Crews refill ink through one side of a print head's housing, which needs a cover that comes off without tools, 60 a year. Measured back from the nose (y) and up from the underside (z), the opening is framed from y 0 to a fixed skin at y 248 and from z 0 to 168, with M3 threads at y 80 and 210, z 4 and 164. Two cooling fans draw room air through the cover at y 36.5, z 45 and 120, their screw heads rise up to 1.9 mm above the seating plane within y 12 to 52 and 15 mm above and below each centre, a grilled plate 0.5 mm below that plane closes the space around the fans from y 10 to 53.5 and z 28 to 137, and warm air leaving the far side of the head must not be drawn back in.

The cover carries no load, so it is a flat sheet of 1.5 mm aluminium 5052-H32, laser-cut and anodised. It measures 247.5 × 168 mm and leaves a 0.5 mm joint to the fixed skin. Four 3.2 mm holes take knurled M3 thumb screws.

The screw heads around the fans rise higher than the sheet is thick, so plain vent holes over the fans would foul them. Each fan gets one window of 41 × 32 mm with 3 mm corners instead. It spans y 11.5 to 52.5 and 16 mm either side of the fan's centre, which clears every head by about 1 mm.

Each window is about 1,300 mm², larger than the fan behind it. The fans' plate reaches at least 1 mm past each window's edges and closes it around the fan, except for the 0.5 mm gap behind the sheet. There are no other vents, so the only warm air that the fans can pull from inside the housing out and round again on this side is what seeps through that gap and through the joint to the fixed skin, 195 mm from the windows.

The model, in build123d:

```python
"""Ink hatch. Here y runs toward the nose, which lies at y = 500: the brief's y is 500 minus this one. The seating face is at x = 0."""

from build123d import *

X = Vector(1, 0, 0)
Y = Vector(0, 1, 0)
CUT = Mode.SUBTRACT


def grid(xs, ys, zs):
    """Every point with one of these x, y and z."""
    xs, ys, zs = (v if isinstance(v, (list, tuple, range)) else [v] for v in (xs, ys, zs))
    return [Vector(x, y, z) for x in xs for y in ys for z in zs]


SHEET = 1.5
HEAD_L = 500
HEAD_H = 168
FRAME_T = 8
NOSE_T = 10
BACK_T = 2
FRAME_Y = (BACK_T, HEAD_L - NOSE_T)
EDGE_Z = (FRAME_T / 2, HEAD_H - FRAME_T / 2)
SKIN_SCREW_Y = (20, 290, 420)
HATCH_Y = 252
MID_X = 42
UV_Z = (44, 121)
SINK_W = 60
SINK_BASE = 11
LAMP_FAN = 30
LAMP_FAN_AIR, LAMP_FAN_SHIFT = 0.5, 1  # the fans' gap to the base of their heat sinks, and their shift toward each other
FAN_PLATE_X = MID_X + SINK_W / 2  # from the far side of the head; the cover uses only the fans' z
LAMP_FANS = grid(FAN_PLATE_X, FRAME_Y[1] - SINK_BASE - LAMP_FAN_AIR - LAMP_FAN / 2, (UV_Z[0] + LAMP_FAN_SHIFT, UV_Z[1] - LAMP_FAN_SHIFT))
AIR_INLET, AIR_INLET_Y = (41, 32), 468


def facing(at, way, x_dir=None):
    """A plane at a point, with its normal along way."""
    return Plane(Vector(at), x_dir=x_dir or (Y if abs(way.X) > 0.9 else X), z_dir=way)


def on(at, way, x_dir=None):
    return facing(at, way, x_dir).location


def rods(points, way, d, length, mode=Mode.ADD):
    with Locations(*[on(p, way) for p in points]):
        Cylinder(d / 2, length, align=(Align.CENTER, Align.CENTER, Align.MIN), mode=mode)


def pad(at, way, size, r, depth, mode=Mode.ADD):
    """A rectangle with round corners, extruded along way."""
    with BuildSketch(facing(at, way), mode=Mode.PRIVATE) as shape:
        RectangleRounded(*size, r) if 2 * r < min(size) else SlotOverall(max(size), min(size), rotation=90 * (size[1] > size[0]))
    extrude(shape.sketch, depth, dir=way, mode=mode)


def head_skin(start, end):
    pad((0, (start + end) / 2, HEAD_H / 2), X, (end - start, HEAD_H), 1, SHEET)
    rods(grid(0, [y for y in SKIN_SCREW_Y if start < y < end], EDGE_Z), X, 3.2, SHEET, CUT)


with BuildPart() as hatch:
    head_skin(HATCH_Y + 0.5, HEAD_L)
    for at in LAMP_FANS:
        pad((0, AIR_INLET_Y, at.Z), X, AIR_INLET, 3, SHEET, CUT)

result = hatch.part
```
